In our generator's oil bath, the turning thrust disc flings warm oil outward. That oil should pass the cooler's tubes before it returns under the bearing pads. Design the partition that stops the short cut.

It lies 60 mm above the floor, on six 16 mm posts at radius 284, at 25° and every 60° on, each with an M8 screw. The pads reach radius 250 and the tubes begin at 300.5.

It is lowered past these:
- rotating parts up to 504 in diameter
- the cooler's header at 45°: nothing beyond 277 from the shaft's axis, measured along that bearing, for 75 to each side
- three upright plates, 3 thick, from radius 296 outward, at 135°, 225° and 315°
- two probes, 12 wide, that reach radius 266 at 213.75° and 258.75°

It carries only its own weight and the oil's drag, at up to 55 °C. 50 a year.

The partition has to fill the ring between pads and tubes, yet drop in past everything already there. A flat ring with notches does both, so it is laser-cut from 2 mm S235 and blackened. It carries almost nothing between its six screws.

The bore is 512 across. That clears the 504 rotating parts by 4 a side on the way down and leaves only 6 beside the pads. The rim's radius of 297 ends 3.5 short of the tubes.

At 45° a straight cut, 274 from the axis, passes the header with 3 to spare. The rim would overlap the three upright plates by 1, so it has notches 9 wide there, which begin at radius 293. Two rounded notches, 18 wide and out to radius 275, let the ring pass the probes and leave room for their leads.

Header and plates get only 3, because oil can take the short cut through any gap.

The part in build123d (millimetres):

```python
"""Oil baffle. Parts the warm oil that the disc flings out from the cool oil that returns under the pads, so that it passes the cooler's tubes.
The origin is on the shaft's axis, at the baffle's underside, 60 above the floor."""

from build123d import *

CLEAR = {4: 4.5, 5: 5.5, 6: 6.6, 8: 9, 10: 11, 12: 13.5, 16: 17.5}
PADS = 8
PROBE_A = -11.25
COOLER_A = 45
BUNDLE_BORE_R = 296
HEADER_R = 390
HEADER_L = 110
STAY_T = 3
STAY_LEG_W = 18
BAFFLE_T = 2
BAFFLE_R = 297
BAFFLE_BORE_R = 256
BAFFLE_SCREW_R = 284
BAFFLE_PLAY, PROBE_NOTCH_R, PROBE_NOTCH_W = 3, 275, 18


def around(count, first=0):
    return [first + 360 * k / count for k in range(count)]


PAD_AS = around(PADS)
PROBED_PAD_AS = PAD_AS[5:7]
STAY_AS = around(4, COOLER_A)[1:]
BAFFLE_SCREW_AS = around(6, 25)


def upright(angle, r=0, z=0, side=0):
    """A place with x pointing outward and z up."""
    return Rot(0, 0, angle) * Pos(r, side, z)


def circle_of(angles, r, z=0):
    return Locations(*[upright(a, r, z) for a in angles])


def annulus(outer, inner, z=0):
    with BuildSketch(Plane.XY.offset(z)) as ring:
        Circle(outer)
        Circle(inner, mode=Mode.SUBTRACT)
    return ring.sketch


with BuildPart() as baffle:
    with BuildSketch():
        add(annulus(BAFFLE_R, BAFFLE_BORE_R))
        with Locations(upright(COOLER_A, HEADER_R - HEADER_L - 2 * BAFFLE_PLAY)):  # it is lowered past the cooler's header, the upright plates and the probes
            Rectangle(HEADER_L, HEADER_R, align=(Align.MIN, Align.CENTER), mode=Mode.SUBTRACT)
        with circle_of(STAY_AS, BUNDLE_BORE_R - BAFFLE_PLAY):
            Rectangle(STAY_LEG_W, STAY_T + 2 * BAFFLE_PLAY, align=(Align.MIN, Align.CENTER), mode=Mode.SUBTRACT)
        with circle_of([a + PROBE_A for a in PROBED_PAD_AS], BAFFLE_BORE_R):
            SlotOverall(2 * (PROBE_NOTCH_R - BAFFLE_BORE_R), PROBE_NOTCH_W, mode=Mode.SUBTRACT)
        with circle_of(BAFFLE_SCREW_AS, BAFFLE_SCREW_R):
            Circle(CLEAR[8] / 2, mode=Mode.SUBTRACT)
    extrude(amount=BAFFLE_T)

result = baffle.part
```
